Where the cable leaves a hobby servo, something has to close the opening, stop the cable from chafing and keep tugs away from its solder joints. Take the datum as the centre of the opening, on the case's outer face.
- Opening: 5.6 mm wide, 3.2 mm high, through a 1.2 mm wall. It is split horizontally 1.1 mm above its centre, and the two case parts close on it from above and below.
- Cable: three round cores side by side, each 1.3 mm, so 3.9 x 1.3 mm in all. It is threaded through before its plain end is soldered.
- Space inside the case: 8 mm wide and 4 mm deep from the outer face.
- Some grease and oil, otherwise dry; the cable is bent by hand in every direction.
- Yearly need: 100,000.

Rubber can seal, grip and bend at once, and NBR stands grease. The part is moulded, parted along the cable, with a side core for the slot.

The neck is 5.8 x 3.7 mm, larger than the opening by 0.2 and 0.5 mm. Closing the case therefore squeezes it onto the cable. The slot is 3.8 x 1.15 mm, slightly smaller than the cable, so it already grips before that.

A flange on each side of the wall, 7.2 x 5.6 mm, keeps the sleeve from being pulled out or pushed in. The neck is 1.25 mm long for the 1.2 mm wall. The inner flange is 1 mm thick and ends 2.25 mm behind the outer face, well within the 4 mm.

Outside, a nose 3.8 mm long tapers from 5.5 x 3.5 to 5.0 x 3.0 mm. It gets softer toward its tip, so the cable bends over a length instead of at the edge of the case. A small fillet joins it to the flange, where it would tear first.

CAD program (FreeCAD, mm):

```python
"""Grommet. Along x, from the case's outer face at 0; the nose points to -x."""

import math

import FreeCAD as App
import Part
from FreeCAD import Vector

WALL = 1.2
LEAD_IN = 0.3
PILOT_PLAY = 0.05
FLANGE_W, FLANGE_H, FLANGE_T, FLANGE_R, FLANGE_EDGE_R = 7.2, 5.6, 1.3, 0.8, 0.5
NOSE_L, NOSE_ROOT, NOSE_TIP, NOSE_R, NOSE_BLEND_R = 3.8, (5.5, 3.5), (5.0, 3.0), 1.0, 0.3
NECK_W, NECK_H, INNER_FLANGE_T, GROMMET_SLOT = 5.8, 3.7, 1.0, (3.8, 1.15)  # the case squeezes the neck onto the lead


def rounded_rectangle(x, width, height, radius):
    """Wire across x, centred on the axis: width along y, height along z."""
    y, z = width / 2, height / 2
    m = radius * (1 - math.sqrt(0.5))
    p = [
        Vector(x, -y + radius, -z), Vector(x, y - radius, -z),
        Vector(x, y, -z + radius), Vector(x, y, z - radius),
        Vector(x, y - radius, z), Vector(x, -y + radius, z),
        Vector(x, -y, z - radius), Vector(x, -y, -z + radius),
    ]
    return Part.Wire([
        Part.LineSegment(p[0], p[1]).toShape(),
        Part.Arc(p[1], Vector(x, y - m, -z + m), p[2]).toShape(),
        Part.LineSegment(p[2], p[3]).toShape(),
        Part.Arc(p[3], Vector(x, y - m, z - m), p[4]).toShape(),
        Part.LineSegment(p[4], p[5]).toShape(),
        Part.Arc(p[5], Vector(x, -y + m, z - m), p[6]).toShape(),
        Part.LineSegment(p[6], p[7]).toShape(),
        Part.Arc(p[7], Vector(x, -y + m, -z + m), p[0]).toShape(),
    ])


def edges_at(shape, x):
    """Edges centred at x."""
    return [e for e in shape.Edges if abs(e.CenterOfMass.x - x) < 1e-4]


flange = Part.Face(rounded_rectangle(0, FLANGE_W, FLANGE_H, FLANGE_R)).extrude(Vector(-FLANGE_T, 0, 0))
flange = flange.makeFillet(FLANGE_EDGE_R, edges_at(flange, -FLANGE_T))

nose = Part.makeLoft([
    rounded_rectangle(-FLANGE_T, *NOSE_ROOT, NOSE_R),
    rounded_rectangle(-FLANGE_T - NOSE_L, *NOSE_TIP, NOSE_R),
], True)
grommet = flange.fuse(nose).removeSplitter()
grommet = grommet.makeFillet(LEAD_IN, edges_at(grommet, -FLANGE_T - NOSE_L))
nose_root = [
    e for e in edges_at(grommet, -FLANGE_T)
    if abs(e.CenterOfMass.y) < NOSE_ROOT[0] / 2 + 0.01 and abs(e.CenterOfMass.z) < NOSE_ROOT[1] / 2 + 0.01
]
grommet = grommet.makeFillet(NOSE_BLEND_R, nose_root)

# Neck and inner flange
neck = Part.makeBox(WALL + PILOT_PLAY, NECK_W, NECK_H, Vector(0, -NECK_W / 2, -NECK_H / 2))
inner_flange = Part.Face(
    rounded_rectangle(WALL + PILOT_PLAY, FLANGE_W, FLANGE_H, FLANGE_R)
).extrude(Vector(INNER_FLANGE_T, 0, 0))
grommet = grommet.multiFuse([neck, inner_flange]).removeSplitter()

# Slot that grips the flat lead
slot_x = -FLANGE_T - NOSE_L
slot_r = GROMMET_SLOT[1] / 2
slot_y = GROMMET_SLOT[0] / 2 - slot_r
slot = Part.Face(Part.Wire([
    Part.LineSegment(Vector(slot_x, -slot_y, -slot_r), Vector(slot_x, slot_y, -slot_r)).toShape(),
    Part.Arc(
        Vector(slot_x, slot_y, -slot_r), Vector(slot_x, slot_y + slot_r, 0), Vector(slot_x, slot_y, slot_r)
    ).toShape(),
    Part.LineSegment(Vector(slot_x, slot_y, slot_r), Vector(slot_x, -slot_y, slot_r)).toShape(),
    Part.Arc(
        Vector(slot_x, -slot_y, slot_r), Vector(slot_x, -slot_y - slot_r, 0), Vector(slot_x, -slot_y, -slot_r)
    ).toShape(),
])).extrude(Vector(2 * (FLANGE_T + NOSE_L), 0, 0))
grommet = grommet.cut(slot).removeSplitter()

result = grommet
Part.show(result)
```
